- A drone of 750 g hovers on four propellers. This is the one that turns clockwise, seen from above. Two per craft, 60,000 a year.
- Datum: the motor's flat top face and its axis.
- Motor top: flat out to 11.8 mm radius, with a centre spigot 8 mm across and 4.5 high, and two M2.5 threads 7.5 mm either side of the axis. The screws are M2.5 x 8 socket heads, 4.5 mm across.
- The motor breathes through four 4.4 mm holes at 8 mm radius, at 60, 120, 240 and 300° from the line of the screws. Keep them open.
- Neighbouring rotor axes are 247.5 mm apart. The airframe stays at least 7.5 mm below the datum face.
- Duty: 1.84 N at about 5,300 rpm in hover; about 4.7 N and 0.07 N m at 8,500 rpm.
- Hover power decides the flight time, so a large disc is welcome.
- Grass, sun, 0 to 40 °C.

A large disc needs less power for the same thrust, but neighbouring discs need air between them. At 205 mm across, 42.5 mm remain. I mould it in PA6-GF30, which keeps thin blades stiff.

The chord is widest, 20.8 mm, at about half the radius and narrows to 8 mm at the tip. The twist gives a pitch of about 115 mm over the working part of the blade. Thickness falls from 2.6 mm near the root, which carries the pull of the whole blade, to 1.1 mm at the tip.

The hub is 24.4 mm across and 9 mm high. A blind bore centres it on the spigot, and the two screws drive it. Their heads sit in 5.1 mm wells on 4 mm of material, which leaves 4 mm of an 8 mm screw for the motor's thread. Four curved windows lie over the motor's air holes. The holes reach in to 5.8 mm radius, so the windows begin at 5.6 mm, which still leaves 1.4 mm of wall between window and bore. Windows from 6.8 mm would let the hub cover the inner 1 mm of each hole, about 15% of its area. Neighbouring windows stand 16° apart, which keeps the web between them at least 1.3 mm thick.

The part in CadQuery (millimetres):

```python
"""Propeller CW."""

import math
import cadquery as cq

PILOT_OD = 8
PROP_R = 102.5
HUB_D, HUB_TOP_D, HUB_RIM, HUB_H = 24.4, 14, 2.4, 9
PROP_SCREW_R, PROP_SCREW_Z, PROP_WELL_D = 7.5, 4, 5.1  # wells for the heads of M2.5 ISO 4762
HUB_WINDOW = (5.6, 10.2, 40, 82)  # radii and angles; the motor's air holes reach in to 5.8
BLADE = [(10, 10.4, 0.8, 2.4, 1.7), (16, 11.2, 3.8, 2.6, 2.3), (26, 14.2, 6.6, 2.4, 2.0), (40, 18.6, 7.6, 2.1, 1.6), (55, 20.8, 7.0, 1.8, 1.3), (70, 19.4, 5.4, 1.6, 1.2), (85, 15.8, 3.6, 1.4, 1.0), (96, 11.6, 2.3, 1.2, 0.8), (PROP_R, 8, 1.5, 1.1, 0.7)]
BLADE_EDGE, BLADE_CAMBER = 0.6, 0.035


def tan(degrees):
    return math.tan(math.radians(degrees))


def polar(r, degrees):
    return r * math.cos(math.radians(degrees)), r * math.sin(math.radians(degrees))


def even(rows, count):
    """Rows of sizes at even steps, on curves through the given ones that never overshoot: a loft through uneven sections bulges."""
    steps = [math.hypot(b[0] - a[0], max(abs(v - u) for u, v in zip(a[1:], b[1:]))) for a, b in zip(rows, rows[1:])]
    rates = [[(v - u) / h for u, v in zip(a, b)] for a, b, h in zip(rows, rows[1:], steps)]
    slopes = [rates[0], *([2 * p * q / (p + q) if p * q > 0 else 0 for p, q in zip(a, b)] for a, b in zip(rates, rates[1:])), rates[-1]]
    out = []
    for i in range(count):
        s, k = i * sum(steps) / (count - 1), 0
        while k < len(steps) - 1 and s > steps[k]:
            s, k = s - steps[k], k + 1
        t, h = s / steps[k], steps[k]
        out.append(tuple((1 + 2 * t) * (1 - t) ** 2 * a + t * (1 - t) ** 2 * h * p + t * t * (3 - 2 * t) * b + t * t * (t - 1) * h * q for a, b, p, q in zip(rows[k], rows[k + 1], slopes[k], slopes[k + 1])))
    return out


def lofted(wires, ruled=False):
    return cq.Workplane(obj=cq.Solid.makeLoft(wires, ruled))


def peg(at, tip, root, d, draft=0.6):
    """A round boss or core pin along Z, d across at its tip and growing toward its root."""
    wide = d + 2 * abs(root - tip) * tan(draft)
    return (
        cq.Workplane("XZ")
        .polyline([(0, tip), (d / 2, tip), (wide / 2, root), (0, root)])
        .close()
        .revolve(360, (0, 0, 0), (0, 1, 0))
        .translate((*at, 0))
    )


def sector(r0, r1, start, end, z):
    """The outline of a part of a ring, at height z."""
    middle = (start + end) / 2
    return (
        cq.Workplane("XY", origin=(0, 0, z))
        .moveTo(*polar(r1, start))
        .threePointArc(polar(r1, middle), polar(r1, end))
        .lineTo(*polar(r0, end))
        .threePointArc(polar(r0, middle), polar(r0, start))
        .close()
        .val()
    )


BELL_HOLES = [(-PROP_SCREW_R, 0), (PROP_SCREW_R, 0)]


def blade_line(row, u):
    """The point of a blade section's mean line at u of the chord from the leading edge, and the thickness there."""
    r, chord, drop, thick, z = row
    full = math.sin(math.pi * u**0.62) ** 0.8 if 0 < u < 1 else 0
    return cq.Vector(r, chord * (u - 0.5), z + drop * (0.5 - u) + BLADE_CAMBER * chord * 4 * u * (1 - u)), BLADE_EDGE + (thick - BLADE_EDGE) * full


def blade():
    stations, wires = (0, 0.06, 0.17, 0.33, 0.55, 0.78, 1), []
    for row in even(BLADE, 16):
        line = [blade_line(row, u) for u in stations]
        back, face = ([p + cq.Vector(0, 0, way * t / 2) for p, t in line] for way in (1, -1))
        curves = [cq.Edge.makeSpline(side, parameters=list(stations)) for side in (back, face)]
        wires.append(cq.Wire.assembleEdges([curves[0], cq.Edge.makeLine(back[-1], face[-1]), curves[1], cq.Edge.makeLine(face[0], back[0])]))
    return lofted(wires)


def hub_holes():
    """The hub's four windows, and the wells of its two screws."""
    r0, r1, a, b = HUB_WINDOW
    holes = [lofted([sector(r0 - more, r1 + more, start - 5 * more, start + b - a + 5 * more, z) for z, more in ((-1, 0), (HUB_H, 0.18))], ruled=True) for start in (a, 180 - b, 180 + a, 360 - b)]
    return holes + [h for at in BELL_HOLES for h in (peg(at, PROP_SCREW_Z, HUB_H + 1, PROP_WELL_D), peg(at, -1, PROP_SCREW_Z, 2.7))]


def hub_bore():
    return peg((0, 0), HUB_H - 2, -1, PILOT_OD + 0.04)


def make_propeller_cw():
    hub = (
        cq.Workplane("XZ")
        .polyline([(0, 0), (HUB_D / 2, 0), (HUB_D / 2 - 0.1, HUB_RIM), (HUB_D / 2 - 1.3, HUB_RIM + 0.5), (HUB_TOP_D / 2, HUB_H), (0, HUB_H)])
        .close()
        .revolve(360, (0, 0, 0), (0, 1, 0))
        .edges(">Z")
        .fillet(2)
    )
    one = blade()
    propeller = hub.union(one).union(one.rotate((0, 0, 0), (0, 0, 1), 180))
    for hole in [*hub_holes(), hub_bore()]:
        propeller = propeller.cut(hole)
    return propeller


result = make_propeller_cw()
```
